Design the fixed core of a small outrunner motor, which joins its stator and bearings to a flat arm; 8,000 are needed a year. Heights are from the arm's face, on the motor's axis. Four M3 screws come up through the arm on a 19 mm circle and enter 3 mm. Two 6 × 12 × 4 mm ball bearings occupy 3.2 to 7.2 mm and 10.5 to 14.5 mm, with a screw head and washer turning below them. The stator has a 14 mm bore and is bonded on from 7 to 14 mm; its windings hang down to 4.9 mm, and a wire bundle 7.5 mm wide drops towards the arm between 9.3 and 13 mm from the axis, midway between two screws. A rotating bell, 34 mm across, begins at 6.3 mm. The rotor pulls upwards with 22 N on the lower bearing and twists the stator with up to 0.32 N m, at up to 30,000 rpm.

The stator runs true only if its seat and both bearing seats share one axis. I turn all three in one chucking from 7075-T6 bar, with a back-boring tool for the lower bearing's seat, then mill the feet.

A central tube, 13.96 mm outside, leaves 0.02 mm a side for adhesive in the stator's bore. A 15.4 mm shoulder sets the stator's height. Inside, the bearings press into 11.985 mm seats from opposite ends against a 10.8 mm step. The rotor's upward pull seats the lower bearing on that step, so thrust doesn't rely on the press fit. The tube wall round the upper bearing is about 1 mm.

Four feet, 3.5 mm high, stay 1.4 mm below the windings and hold the full 3 mm of screw. About 1.6 mm of metal surrounds each thread. The valleys between the feet come in to 8.2 mm from the axis, so the wire bundle drops through one of them and also fixes the stator's angle.

CAD program (build123d, mm):

```python
"""Motor base."""

import math
from build123d import *

UP = (Align.CENTER, Align.CENTER, Align.MIN)
M3 = 3
LEAD_IN = 0.3
MOTOR_PCD = 19  # standard motor foot, four M3
BASE_H, BASE_D, BASE_STAR = 3.5, 26, ((8, 0, 4), (16.2, 45, 3.2))  # valley and foot: radius, angle, corner
STATOR_Z = 7
STATOR_BORE = 14
STATOR_SEAT_D = 15.4
BEARING_D = 12
BEARING_W = 4
BEARING_Z, BEARING_STEP_D = (3.2, 10.5), 10.8
TUBE_TOP = BEARING_Z[1] + BEARING_W
GLUE_GAP = 0.04
BEARING_SEAT_D = BEARING_D - 0.015


def outline(corners, radius=0):
    """A polygon with round corners; a corner (x, y, r) has a radius of its own."""
    points, edges, ends = [Vector(c[:2]) for c in corners], [], []
    for k, corner in enumerate(corners):
        here, r = points[k], corner[2] if len(corner) > 2 else radius
        back, on = (points[k - 1] - here).normalized(), (points[(k + 1) % len(points)] - here).normalized()
        half = math.radians(back.get_angle(on)) / 2
        ends.append((here + back * (r / math.tan(half)), here + on * (r / math.tan(half))) if r else (here, here))
        if r:
            edges.append(Edge.make_three_point_arc(ends[k][0], here + (back + on).normalized() * (r / math.sin(half) - r), ends[k][1]))
    edges += [Edge.make_line(ends[k - 1][1], ends[k][0]) for k in range(len(ends)) if (ends[k - 1][1] - ends[k][0]).length > 1e-6]
    with BuildSketch() as shape:
        make_face(edges)
    return shape.sketch


def turned(profile):
    """The section of a round piece, (radius, z), ready to revolve about z."""
    return Plane.XZ * outline(profile)


TUBE_R = (STATOR_BORE - GLUE_GAP) / 2
BASE_OUTSIDE = [(TUBE_R - LEAD_IN, TUBE_TOP), (TUBE_R, TUBE_TOP - LEAD_IN), (TUBE_R, STATOR_Z), (STATOR_SEAT_D / 2, STATOR_Z), (STATOR_SEAT_D / 2, BASE_H), (BASE_D / 2, BASE_H), (BASE_D / 2, 0)]
BASE_INSIDE = [(BEARING_D / 2 + 0.15, TUBE_TOP), (BEARING_SEAT_D / 2, TUBE_TOP - LEAD_IN), (BEARING_SEAT_D / 2, BEARING_Z[1]), (BEARING_STEP_D / 2, BEARING_Z[1]), (BEARING_STEP_D / 2, BEARING_Z[0] + BEARING_W), (BEARING_SEAT_D / 2, BEARING_Z[0] + BEARING_W), (BEARING_SEAT_D / 2, LEAD_IN), (BEARING_D / 2 + LEAD_IN, 0)]


def base_feet():
    star = [(Vector(r, 0).rotate(Axis.Z, 90 * k + angle), corner) for k in range(4) for r, angle, corner in BASE_STAR]
    return outline([(p.X, p.Y, corner) for p, corner in star])


with BuildPart() as base:
    revolve(turned([*BASE_OUTSIDE, *reversed(BASE_INSIDE)]), Axis.Z)
    extrude(base_feet(), amount=TUBE_TOP, mode=Mode.INTERSECT)
    with PolarLocations(MOTOR_PCD / 2, 4, 45):
        Cylinder(M3 / 2, BASE_H, align=UP, mode=Mode.SUBTRACT)

result = base.part
```
